- Push key at either end of a row of three on a toy's remote. The same key is used at both ends, turned half round.
- Datum: a point under the middle of the row; heights run outward. This key's centre is 8 mm along the row.
- It shows through an opening 6.9 mm long that tapers from about 6.3 to 4.1 mm wide. The cover there is 1.4 mm thick, its curved top 26 mm up.
- Behind it, a fixed plate lies from 18.05 to 19.45 mm, with a 2.8 mm hole on the key's centre.
- The switch's plunger is at 17 mm. It clicks after 0.2 mm at 3.2 N; its board then gives a little.
- A hard press must end on the plate, not on the switch.
- The key cannot fall out; it is fitted from behind.
- Orange; 400,000 a year.

The switch already has a return spring, so the key only has to pass on the push. A stem, 2.4 mm at its tip, goes through the plate's hole, which guides it, and rests on the plunger at 17 mm.

The cap follows the opening with about 0.2 mm of play a side and stands 0.7 mm proud of the cover, enough to feel. A flange of 5 × 8.6 mm behind the cover keeps it in; 0.35 mm of free travel there ensures that it never holds the switch down.

A narrow shoulder on the stem stands 0.35 mm above the plate. The click takes 0.2 mm and the board gives the other 0.15 mm; then the shoulder lands and the plate takes the rest of the push.

The outline is the same on both sides of the row's line, so one tool serves both ends. It is moulded in orange ABS, unpainted, as paint would wear off under a finger. The gate is on the hidden flange.

CAD program (FreeCAD, mm):

```python
"""Outer key."""

import math
import FreeCAD as App
import Part
from FreeCAD import Vector

DEEP_DRAFT = 0.6
HEAD_R = 25
KEY_PITCH = 8
KEY_SIZE = (6.6, 6)
KEY_R = 17
RETAINER_Z = 18.05
RETAINER_T = 1.4
KEY_FLOAT, KEY_STOP = 0.35, 0.35  # a key's free travel outward; inward it lands on the plate, as the switch's board gives after the click


def tan(angle):
    return math.tan(math.radians(angle))


def outline(points, z, inset=0):
    """A polygon at height z, drawn in by the inset; the third number rounds that corner."""
    corners = []
    for i, (x, y, radius) in enumerate(points):
        corner = Vector(x, y, z)
        before, after = points[i - 1], points[(i + 1) % len(points)]
        back = (Vector(before[0], before[1], z) - corner).normalize()
        ahead = (Vector(after[0], after[1], z) - corner).normalize()
        inward = (back + ahead).normalize()
        half = back.getAngle(ahead) / 2
        centre = corner + inward * (radius / math.sin(half))
        reach = radius / math.tan(half)
        arc = (corner + back * reach, centre - inward * radius, corner + ahead * reach)
        corners.append([centre + (p - centre) * ((radius - inset) / radius) for p in arc])
    edges = []
    for i, arc in enumerate(corners):
        edges.append(Part.LineSegment(corners[i - 1][2], arc[0]).toShape())
        edges.append(Part.Arc(*arc).toShape())
    return Part.Wire(edges)


def oblong(x0, x1, y0, y1, z):
    return Part.makePolygon([Vector(x0, y0, z), Vector(x1, y0, z), Vector(x1, y1, z), Vector(x0, y1, z), Vector(x0, y0, z)])


def key_crown(inset=0):
    """The cover's curved top, measured from the brief's datum."""
    r = HEAD_R - 0.6 - inset
    arc = Part.Arc(Vector(r - 6.2, -13, 0), Vector(r, 0, 0), Vector(r - 6.2, 13, 0)).toShape()
    sides = Part.makePolygon([Vector(r - 6.2, 13, 0), Vector(0, 13, 0), Vector(0, -13, 0), Vector(r - 6.2, -13, 0)])
    profile = Part.Face(Part.Wire([arc] + sides.Edges))
    crown = profile.revolve(Vector(0, 0, 0), Vector(0, -1, 0), 180)
    return crown.translated(Vector(0, 0, 3))


def key_outline(x, z, inset=0):
    """The outer keys taper toward the cover's ends."""
    long, wide = (size / 2 for size in KEY_SIZE)
    end = wide - 1.1
    return outline([(x - long, -wide, 1.2), (x + long, -end, 1.6), (x + long, end, 1.6), (x - long, wide, 1.2)], z, inset)


x = KEY_PITCH

cap = Part.makeLoft([key_outline(x, 20), key_outline(x, 30, 10 * tan(DEEP_DRAFT))], True, True)
cap = cap.common(key_crown(-0.7))

flange = Part.makeBox(5, 8.6, 10, Vector(x - 2.5, -4.3, 20)).common(key_crown(1.4 + KEY_FLOAT))
cap = cap.fuse(flange).removeSplitter()
cap = cap.cut(key_crown(2.4 + KEY_FLOAT))

# stem, and the shoulder that stops it
length = 25 - KEY_R
stem = Part.makeCone(1.2 + length * tan(DEEP_DRAFT), 1.2, length, Vector(x, 0, 25), Vector(0, 0, -1))

z = RETAINER_Z + RETAINER_T + KEY_STOP
grow = 6 * tan(DEEP_DRAFT)
shoulder = Part.makeLoft([
    oblong(x - 0.5, x + 0.5, -2.2, 2.2, z),
    oblong(x - 0.5 - grow, x + 0.5 + grow, -2.2 - grow, 2.2 + grow, z + 6),
], True, True)
shoulder = shoulder.common(key_crown(1))

result = cap.fuse(stem).fuse(shoulder).removeSplitter()
Part.show(result)
```
